Each scene of the traffic kit has one warning sign, so 12,000 are needed a year. It should read as a triangular road sign on a pole and stand clear above the electronics beside it, which reach about 40 mm above the deck.

It stands in two slots of the 3 mm deck, each 7 x 2.96 mm, 23 apart between middles. Datum is the point midway between them on the deck's top. On the tightest deck the controller begins 26 mm to one side. Nothing else supports the sign.

A sleeve may brush the face with 0.5 N. Pupils plug it in and pull it out by hand, and a broken one is simply replaced.

To clear electronics 40 mm high, the triangle starts at 49 mm. It is 40 wide, which stays 6 mm short of the controller, and its rounded tip is 87 above the deck.

Pole, face and foot are one piece of 3 mm plywood, printed on one face and then cut by laser. A replacement is a single cut with nothing to join.

The pole is 10 mm wide. A brush of 0.5 N at about 64 up gives 26 N mm where the pole meets its collar at 13 mm. Over 10 x 3² / 6 = 15 mm³ that is 1.7 MPa, which leaves plenty in hand.

Below the collar the foot widens to 30 mm and ends in two tabs, 7.04 long and 3 deep. The 3 mm sheet is pressed into 2.96 mm slots, and this grip alone holds the sign upright. A harder knock will tilt it, and a thumb sets it back.

The model, in build123d:

```python
"""Sign, drawn lying flat: x runs along the slots from the datum, y is the height above the deck's top, and the sheet's middle, z = T / 2, stands over the middle of the slots' width."""

from build123d import *

T = 3.0  # set to the measured thickness of each batch of sheet
GRIP = 0.04  # a tab is so much longer than its slot, so that a thumb seats it
SLOT = T - GRIP  # width of the deck's slots, which hold the sign upright
TAB, TAB_PITCH = 7, 23
FLARE = 13
HALF_LAP = 6
SIGN_POST, SIGN_COLLAR, SIGN_WIDTH, SIGN_BAND, SIGN_APEX = 10, 15, 40, (49, 54.5), 89.5
FOOT = (TAB_PITCH + TAB + GRIP) / 2
ARCH = (TAB_PITCH - TAB - GRIP) / 2


def mirrored(half):
    return half + [(-x, *rest) for x, *rest in reversed(half) if x]


def outline(corners):
    """A face through corners (x, y) or (x, y, radius)."""
    with BuildSketch() as shape:
        Polygon(*[c[:2] for c in corners], align=None)
        for x, y, *radius in corners:
            if radius:
                fillet(shape.vertices().sort_by_distance((x, y, 0))[0], radius[0])
    return shape.sketch


def foot(lap=True):
    """Right half of the foot, with one tab; lap would add a notch in the middle, which the sign goes without."""
    return [(SLOT / 2, HALF_LAP), (SLOT / 2, 0)] * lap + [(ARCH, 0), (ARCH, -T), (FOOT, -T, 0.5), (FOOT, 0)]


stem = [(SIGN_COLLAR / 2, FLARE), (SIGN_POST / 2, FLARE), (SIGN_POST / 2, SIGN_BAND[0])]
triangle = [(SIGN_WIDTH / 2, SIGN_BAND[0]), (SIGN_WIDTH / 2, SIGN_BAND[1], 2), (0, SIGN_APEX, 2.5)]
with BuildPart() as sign:
    extrude(outline(mirrored(foot(lap=False) + stem + triangle)), amount=T)

result = sign.part
```
